Tools bolt to this disc at the end of a robot arm, and it bolts to the last reducer.

Datum: the reducer's output face; z outwards.
- Tool side at z = 28, to ISO 9409-1-200-6-M12: six M12 on a 200 mm circle, a 125 H7 pilot and a 12 mm dowel hole on the same circle.
- Reducer output: 150 mm across, standing 4 mm proud of its case, with twelve M10 threads 20 mm deep on a 116 mm circle.
- A 60 mm end cap, 8 mm wide, must seal the reducer's grease room through the middle.
- A sprung gauge pin rests at radius 113, z = 6. It needs a notch 2 mm below it at the axis's zero, 90° anticlockwise from the dowel hole as seen from the tool.
- Load: 340 kg centred 300 mm in front, and 3.4 kN·m of twist at peak.
- Tools are changed often, in wet stone dust. 300 a year.

The standard fixes the front and the reducer the back, so the work is in fitting both into 28 mm. The disc is 222 mm across, less than the standard's 250. That leaves 5 mm outside the M12 threads and puts the rim 2 mm under the gauge pin, where a small cone is drilled.

A collar 3 mm deep reaches over the reducer's 150 mm output and centres the flange, 1 mm clear of the case. The twelve M10 screws sit in counterbores 19 mm deep, below the tool's face. Pulled to 45 kN each they hold 12 × 45 × 0.2 × 0.058 = 6.3 kN·m by friction, nearly twice the peak. Both faces must be degreased for that: with grease between them, at 0.1, the screws hold only 3.1 kN·m, and the flange could slip.

The counterbores break into the pilot's wall and leave about half of it. I accept that, since both circles are given. The 60 mm bore takes the end cap.

Threads and pilot see many tool changes, so it is heat-treated 42CrMo4: turned, drilled, tapped and reamed, then nickel plated against the wet.

The model, in build123d:

```python
"""Tool flange."""

import math
from collections import namedtuple
from build123d import *

Cut = namedtuple("Cut", "name face top floor radius core hollow lead", defaults=(((0, 0),), 0, 0))
Holes = namedtuple("Holes", "name face at spots d depth kind seat frames deep", defaults=("plain", None, (Pos(),), 0))
Turned = namedtuple("Turned", "outside inside chamfer grooves", defaults=((), 0.5, ()))


def polar(radius, angle, centre=(0, 0)):
    return centre[0] + radius * math.cos(math.radians(angle)), centre[1] + radius * math.sin(math.radians(angle))


def ring(count, pcd, start=0, centre=(0, 0)):
    return [polar(pcd / 2, start + 360 * k / count, centre) for k in range(count)]


def corners(u0, u1, v0, v1):
    return [(u0, v0), (u1, v0), (u1, v1), (u0, v1)]


def steps(z, *lands):
    """The corners of a stepped round that starts at z; each land is (diameter, z of its end)."""
    starts = [z, *(end for _, end in lands)]
    return [corner for (d, end), start in zip(lands, starts) for corner in ((d, start), (d, end))]


def gauge_notch(face, at, uv, d=6, frames=(Pos(),)):
    """The cone that a gauge cartridge's pin drops into at the axis's mastering angle."""
    return Holes("gauge notch", face, at + int(face[0] + "1"), [uv], d, 2, "blind", frames=frames)


FLANGE_OUT = 290
PITCH = {3: 0.5, 4: 0.7, 5: 0.8, 6: 1, 8: 1.25, 10: 1.5, 12: 1.75, 16: 2, 20: 2.5, 33: 1.5}
CLEAR = {3: 3.4, 4: 4.5, 5: 5.5, 6: 6.6, 8: 9, 10: 11, 12: 13.5, 16: 17.5}
WR_CARRIER_D = 150
WR_LONG_FLANGE = 54
WR_NOSE = 18
WR_CARRIER_BOLTS = ring(12, 116, 15)
A6_FACE = -190
A6_GAUGE_X = -268
FLANGE_D = 222
FLANGE_THICK, FLANGE_PILOT = FLANGE_OUT + A6_FACE - WR_LONG_FLANGE - WR_NOSE, 125
FLANGE_BOLTS, FLANGE_DOWEL = ring(6, 200), (0, 100)
FLANGE_BORE = 60
TOOL_FLANGE = Turned(steps(-3, (170, 1), (FLANGE_D, FLANGE_THICK)), steps(-3, (WR_CARRIER_D, 0), (FLANGE_BORE, FLANGE_THICK - 8), (FLANGE_PILOT, FLANGE_THICK)))
FLANGE_NOTCH = gauge_notch("-x", -FLANGE_D / 2, (0, FLANGE_THICK - FLANGE_OUT - A6_GAUGE_X))
TOOL_FLANGE_WORK = [Holes("reducer bolts", "+z", FLANGE_THICK, WR_CARRIER_BOLTS, CLEAR[10], FLANGE_THICK, seat=(18, 19)),
                    Holes("tool bolts", "+z", FLANGE_THICK, FLANGE_BOLTS, 12, FLANGE_THICK - 1, "tap through"),
                    Holes("dowel hole", "+z", FLANGE_THICK, [FLANGE_DOWEL], 12, FLANGE_THICK - 1, "ream")]


def plane(axis, at=0):
    """Square to an axis; its two coordinates are the other two axes, in order."""
    return {"x": Plane.YZ.offset(at), "y": Plane.XZ.offset(-at), "z": Plane.XY.offset(at)}[axis]


def spot(axis, at, uv=(0, 0)):
    return plane(axis, at).from_local_coords(tuple(uv))


def outward(face):
    return Vector(*(int(face[0] + "1") * (face[1] == axis) for axis in "xyz"))


def facing(face, at=0, uv=(0, 0), turn=0):
    """A place on a face, its z pointing the way that face looks."""
    return Plane(spot(face[1], at, uv), (0, 1, 0) if face[1] == "x" else (1, 0, 0), outward(face)).location * Rot(0, 0, turn)


def counterclockwise(points):
    area = sum(a[0] * b[1] - a[1] * b[0] for a, b in zip(points, [*points[1:], points[0]]))
    return list(points if area > 0 else points[::-1])


def rounded(on, core, radius):
    """A sketch of all that lies within radius of a point, a line or a polygon."""
    with BuildSketch(on) as sketch:
        if len(core) == 1:
            with Locations(core[0]):
                Circle(radius)
        elif len(core) == 2:
            SlotCenterPoint((Vector(core[0]) + Vector(core[1])) / 2, core[1], 2 * radius)
        else:
            Polygon(*counterclockwise(core), align=None)
            if radius:
                offset(amount=radius)
    return sketch.sketch


def prism(axis, a, b, core, radius=0, mode=Mode.ADD):
    extrude(rounded(plane(axis, min(a, b)), core, radius), abs(b - a), outward("+" + axis), mode=mode)


def revolved(profile):
    """The solid of an (r, z) profile about z."""
    with BuildPart() as solid:
        with BuildSketch(Plane.XZ):
            Polygon(*counterclockwise(profile), align=None)
        revolve(axis=Axis.Z)
    return solid.part


def spin(profile, *places, mode=Mode.ADD):
    solid = revolved(profile)
    add([place * solid for place in places or [Pos()]], mode=mode)


def contours(piece):
    """Outside and bore of a turned piece as (r, z), z rising, with the square edges chamfered."""
    def chamfered(line, side):
        line = [Vector(d / 2, z) for d, z in line]
        line = [line[0] - Vector(side * 9, 0), *line, line[-1] - Vector(side * 9, 0)]
        out = []
        for a, b, c in zip(line, line[1:], line[2:]):
            u, v = (b - a).normalized(), (c - b).normalized()
            size = min(piece.chamfer, 0.45 * (b - a).length, 0.45 * (c - b).length)
            out += [b - u * size, b + v * size] if side * u.cross(v).Z > 0.95 else [b]
        return [(p.X, p.Y) for p in out]
    return chamfered(piece.outside, 1), chamfered(piece.inside, -1) if piece.inside else []


def turn(piece):
    outside, inside = contours(piece)
    spin(outside + (inside[::-1] or [(0, outside[-1][1]), (0, outside[0][1])]))
    for land, floor, z0, z1, *corner in piece.grooves:
        r, (inner, outer) = sum(corner), sorted((floor / 2, land - floor / 2))
        revolve(rounded(Plane.XZ, corners(inner + r, outer, z0 + r, z1 - r), r), Axis.Z, mode=Mode.SUBTRACT)


def drilled(holes):
    """Diameter and depth of the drill that opens these holes."""
    if holes.kind.startswith("tap"):
        return round(holes.d - PITCH[holes.d] + 0.01, 1), holes.deep or holes.depth + (2 * PITCH[holes.d] if holes.kind == "tap" else 0)
    return (holes.d - 0.2, holes.depth + 1) if holes.kind == "blind ream" else (holes.d, holes.depth)


def mouths(holes):
    return [frame * facing(holes.face, holes.at, uv) for frame in holes.frames for uv in holes.spots]


def removed(step):
    """The solids that a cut or a set of holes takes away."""
    if isinstance(step, Holes):
        (core, reach), (seat, sunk) = drilled(step), step.seat or (step.d, 0)
        profile = [(0, 0), (seat / 2, 0), *([(seat / 2, -sunk), (step.d / 2, -sunk)] if sunk else []), (step.d / 2, -step.depth)]
        if step.kind == "countersunk":
            del profile[2]
        hole = revolved(profile + ([(core / 2, -step.depth), (core / 2, -reach), (0, -reach - (0.3 if step.kind == "tap" else 0.18) * core)] if step.kind in ("tap", "blind ream") else [(0, -step.depth - 0.3 * core * (step.kind == "blind"))]))
        return [mouth * hole for mouth in mouths(step)]
    depth = abs(step.top - step.floor)
    if step.lead:
        return [facing(step.face, step.top, step.core[0]) * revolved([(0, 0), (step.radius + step.lead, 0), (step.radius, -step.lead), (step.radius, -depth), (0, -depth)])]
    with BuildPart() as room:
        prism(step.face[1], step.top, step.floor, step.core, step.radius)
        if step.hollow and len(step.core) == 1:
            prism(step.face[1], step.top, step.floor, step.core, step.hollow - 10, Mode.SUBTRACT)
    return [room.part]


def machine(work):
    """Takes a list's cuts, and then its holes, from the piece."""
    for kind in (Cut, Holes):
        solids = [solid for step in work if isinstance(step, kind) for solid in removed(step)]
        if solids:
            add(solids, mode=Mode.SUBTRACT)


piece = TOOL_FLANGE
work = [*TOOL_FLANGE_WORK, FLANGE_NOTCH]

with BuildPart() as part:
    turn(piece)
    machine(work)

result = part.part
```
